A ball screw nut in a robot's arm is turned at up to 4,200 rpm and 1 N·m by a toothed belt of 3 mm pitch (3GT), 9 mm wide, from a 36-tooth motor pulley that turns 1.22 times as fast. With the nut's lower end face as datum, its 32.5 mm body is free for 13 mm upward before a fixed bearing ring, four M3 threads lie in the end face on a 25.5 mm circle, a 16 mm shaft passes through, and the belt runs centred 2.5 mm above the face; a separate belt flange goes underneath on the same screws, and the housing's wall is at radius 26. It runs dry indoors, and 2,000 are needed a year.

The ratio asks for 36 × 1.22 = 44 teeth, 41.3 mm over the tips, which fits round the nut's body.

So the pulley is a cup. A socket 10 mm deep slips over the 32.5 mm body and centres it, and a 3 mm web under the nut's end takes the four screws. The belt thus runs beside the nut instead of below it, and its pull has less lever on the nut's bearing. Under the tooth grooves 3.2 mm of wall remains. The total width is 13 mm, and the rim ends 3 mm short of the fixed bearing ring.

6061-T6 keeps the turning mass low. The blank is turned and drilled, then hobbed. With no flange of its own the hob runs straight through. The 17 mm bore clears the shaft by 0.5 mm all round.

The model, in build123d:

```python
"""Lift pulley, drawn upside down: z = 0 is the rim's open end, the nut's lower end face seats at z = 10, and z points down in the robot.
LIFT_Z and SCREW_NUT_BOTTOM are heights in the robot, of the pulley's lower face and of the nut's."""

import math
from functools import cache
from typing import NamedTuple
from build123d import *

class Holes(NamedTuple):
    """Like holes, sunk into a face whose z points out of the metal. kind: drill, tap, ream or spot (flat bottom).
    relief: so much of a tapped hole's depth is drilled to clearance, which lets its screw stretch."""
    name: str
    face: Plane
    spots: list
    d: float
    depth: float
    kind: str = "drill"
    blind: bool = False
    relief: float = 0.0


UP = (0, 0, 1)


def top(z):
    return Plane.XY.offset(z)


def polar(r, angle, x=0.0):
    return x + r * math.cos(math.radians(angle)), r * math.sin(math.radians(angle))


def circle_of(d, count, start=0.0, x=0.0):
    return [polar(d / 2, start + k * 360 / count, x) for k in range(count)]


def pitch_radius(teeth):
    return teeth * BELT_PITCH / math.tau


def tip_radius(teeth):
    return pitch_radius(teeth) - CORD_LINE


PITCH = {3: 0.5, 4: 0.7, 5: 0.8, 6: 1.0, 8: 1.25, 32: 1.5, 36: 1.5}
CLEAR = {3: 3.4, 4: 4.5, 5: 5.5, 6: 6.6}
LEAD_IN = 0.5
BELT_PITCH = 3
CORD_LINE = 0.38
GROOVE_ROOT, GROOVE_FLANK, FLANK_OFFSET, LAND_EDGE = 0.85, 1.53, 0.61, 0.25  # radii of the 3GT groove, 1.15 deep and 1.84 wide
LIFT_TEETH = 44
NUT_SPIGOT = 32.5
SCREW_NUT_BOTTOM = 244
SCREW_BOLTS = circle_of(25.5, 4, 45)
PULLEY_WEB, PULLEY_BORE, PULLEY_RECESS = 3, 17, 32
LIFT_Z = 241
LIFT_PULLEY_WIDTH = 13


def spin(points, mode=Mode.ADD, at=(0, 0)):
    """Revolves an outline of (radius, z) about an upright axis."""
    with BuildSketch(Plane.XZ.shift_origin((at[0], 0, 0)).offset(-at[1])) as outline:
        Polygon(*points, align=None)
    return revolve(outline.sketch, Axis((*at, 0), (0, 0, 1)), mode=mode)


def drilled_depth(holes):
    """How deep the drill's full diameter goes in a blind hole."""
    return holes.depth + {"tap": 2 * PITCH.get(holes.d, 0), "ream": 1}.get(holes.kind, 0)


def pilot_drill(holes):
    return holes.d - {"tap": PITCH.get(holes.d, 0), "ream": 0.2}.get(holes.kind, 0)


def sink(*tables, above=1.0):
    for holes in tables:
        low = (Align.CENTER, Align.CENTER, Align.MIN)
        depth = holes.depth + (0 if holes.blind else 0.3)
        with Locations(*seats(holes, -depth)):
            Cylinder(holes.d / 2, depth + max(above, 3 * (holes.kind == "spot")), align=low, mode=Mode.SUBTRACT)
        if holes.blind and holes.kind in ("tap", "ream"):
            with Locations(*seats(holes, -drilled_depth(holes))):
                Cylinder(pilot_drill(holes) / 2, drilled_depth(holes), align=low, mode=Mode.SUBTRACT)
        if holes.relief:
            with Locations(*seats(holes, -holes.relief)):
                Cylinder(CLEAR[holes.d] / 2, holes.relief + above, align=low, mode=Mode.SUBTRACT)


def seats(holes, lift=0.0):
    """Where the screws of these holes bear, lift above their face."""
    return [holes.face.location * Pos(x, y, lift) for x, y in holes.spots]


def barrel(d, z0, z1, edge=LEAD_IN):
    """The outline of a round face from z0 to z1, chamfered at both ends."""
    way = math.copysign(abs(edge), z1 - z0)
    return [(d / 2 - edge, z0), (d / 2, z0 + way), (d / 2, z1 - way), (d / 2 - edge, z1)]


@cache
def tooth_outline(teeth):
    """A pulley for a 3GT belt: each groove has two flank arcs and a round root, each land round edges."""
    tip = tip_radius(teeth)
    with BuildSketch() as groove:
        for y, mode in ((FLANK_OFFSET, Mode.ADD), (-FLANK_OFFSET, Mode.INTERSECT)):
            with Locations((tip, y)):
                Circle(GROOVE_FLANK, mode=mode)
        fillet(groove.vertices().sort_by(Axis.X)[0], GROOVE_ROOT)
    with BuildSketch() as wheel:
        Circle(tip)
        with PolarLocations(0, teeth):
            add(groove.sketch, mode=Mode.SUBTRACT)
        fillet([v for v in wheel.vertices() if math.hypot(v.X, v.Y) > tip - 0.01], LAND_EDGE)
    return wheel.sketch


def toothed(teeth, z0, z1):
    with BuildPart() as wheel:
        extrude(top(z0) * tooth_outline(teeth), z1 - z0, dir=UP)
        spin([(0, z0), *barrel(2 * tip_radius(teeth) + 1, z0, z1, 0.8), (0, z1)], Mode.INTERSECT)  # edges broken by 0.3
    add(wheel.part)


def hollow(points):
    """Takes out what lies within an outline of (radius, z)."""
    spin([(0, points[0][1]), *points, (0, points[-1][1])], Mode.SUBTRACT)


def nut_pulley_bore(width, socket):
    """From the face that looks away from the nut: head recess if there is room for one, web, and the socket for the nut's spigot."""
    web, spigot = socket + PULLEY_WEB, NUT_SPIGOT / 2
    recess = [(PULLEY_RECESS / 2, width), (PULLEY_RECESS / 2, web)] if web < width else []
    return [*recess, (PULLEY_BORE / 2, web), (PULLEY_BORE / 2, socket), (spigot, socket), (spigot, LEAD_IN), (spigot + LEAD_IN, 0)]


def nut_pulley_holes(socket, bolts):
    return Holes("face screws", top(socket + PULLEY_WEB), bolts, CLEAR[3], PULLEY_WEB)


LIFT_PULLEY_TOP = LIFT_Z + LIFT_PULLEY_WIDTH
LIFT_SOCKET = LIFT_PULLEY_TOP - SCREW_NUT_BOTTOM
teeth = LIFT_TEETH
width = LIFT_PULLEY_WIDTH
socket = LIFT_SOCKET
bolts = SCREW_BOLTS

with BuildPart() as pulley:
    toothed(teeth, 0, width)
    hollow(nut_pulley_bore(width, socket))
    sink(nut_pulley_holes(socket, bolts))

result = pulley.part
```
